What is wanted is the flexible body of a suction cup that slides along tank walls under a climbing robot, at 50 to 65 kPa of vacuum. It is bonded to a thin slippery ring that touches the wall. Heights are in mm above the back of that ring's flat part, which spans 76 to 88 mm diameter; outside it the ring's back rises to 3 at 104 mm diameter. In the middle, a nut's 24 mm flange ends at 5.5 and a 32 mm hub begins at 9, on a 14 mm sleeve, and these clamp the part and lift it with up to 188 N. The next cups stand 112 mm away, and the edge of a running belt, with 0.5 mm of side play, 53.5 mm from the cup's axis. The edge must follow a wall of 600 mm radius, which slopes by up to 5.4 degrees under the hub, as the cup stands 56 mm off the robot's middle and its hub can't tilt. It must also ride over 2 mm beads, wet; the yearly need is 160.

Bending to a wall of 600 mm radius means that the edge follows a sag of 44²/1,200 = 1.6 mm over the sealing ring. The wall's slope adds 44 × 56/600 = 4.1 mm, up on one side and down on the other. That tilt moves the inner edge of the dish's cone, at 34 mm diameter, by 17 × 56/600 = 1.6 mm against the ring, over 21 mm of rubber. A thin NBR dish does both easily. It is pressed from a weighed charge in a simple mould, straight onto the ring, which bonds to it and keeps it from shrinking.

The middle is 4 mm thick in a gap of 3.5 mm, so hub and nut squeeze it by 0.5 mm and seal it. At the edge of the nut's flange, 188 N shears π × 24 × 4 = 302 mm² of rubber, at 0.6 MPa.

From there a cone falls 5.5 mm to the sealing ring. That leaves a chamber under the middle and lets the edge move against the hub. The dish thins outward, from 3.5 mm at the ring's inner edge to 1.2 mm at the rim, so the rim gives first when it meets a bead. At 104 mm across, it stays 8 mm from the next pad and 1.5 mm from the belt. A rim pressed flat swings its upper corner out and takes 0.9 mm of that, and the belt's play another 0.5 mm. The 0.1 mm left is too little for moulded rubber, so this corner must come in from 103.8 to 103 mm diameter, which leaves 0.5 mm.

CAD program (build123d, mm):

```python
"""Pad."""

from build123d import *

def turned(*outline, mode=Mode.ADD):
    """A body of revolution about z from (diameter, z) corners."""
    revolve(Plane.XZ * shape(*[(d / 2, z) for d, z in outline]), Axis.Z, mode=mode)


def shape(*outline):
    """A polygon whose corners are (x, y) or (x, y, radius)."""
    with BuildSketch(mode=Mode.PRIVATE) as s:
        Polygon(*[p[:2] for p in outline], align=None)
        for x, y, r in (p for p in outline if len(p) == 3):
            fillet(s.vertices().sort_by_distance((x, y, 0))[0], r)
    return s.sketch


PAD_D = 104
LIP = (76, 88)
PAD_RISE = 3
NUT_D = 14
SOLE = [(LIP[0], 0), (LIP[1], 0), (PAD_D, PAD_RISE)]
PAD = [(NUT_D + 0.2, 5.5), (34, 5.5), *SOLE, (PAD_D - 0.2, PAD_RISE + 1.2), (LIP[1], 2.5), (LIP[0], 3.5), (34, 9.5), (NUT_D + 0.2, 9.5)]  # the nut squeezes its middle by 0.5

with BuildPart() as p:
    turned(*PAD)

result = p.part
```
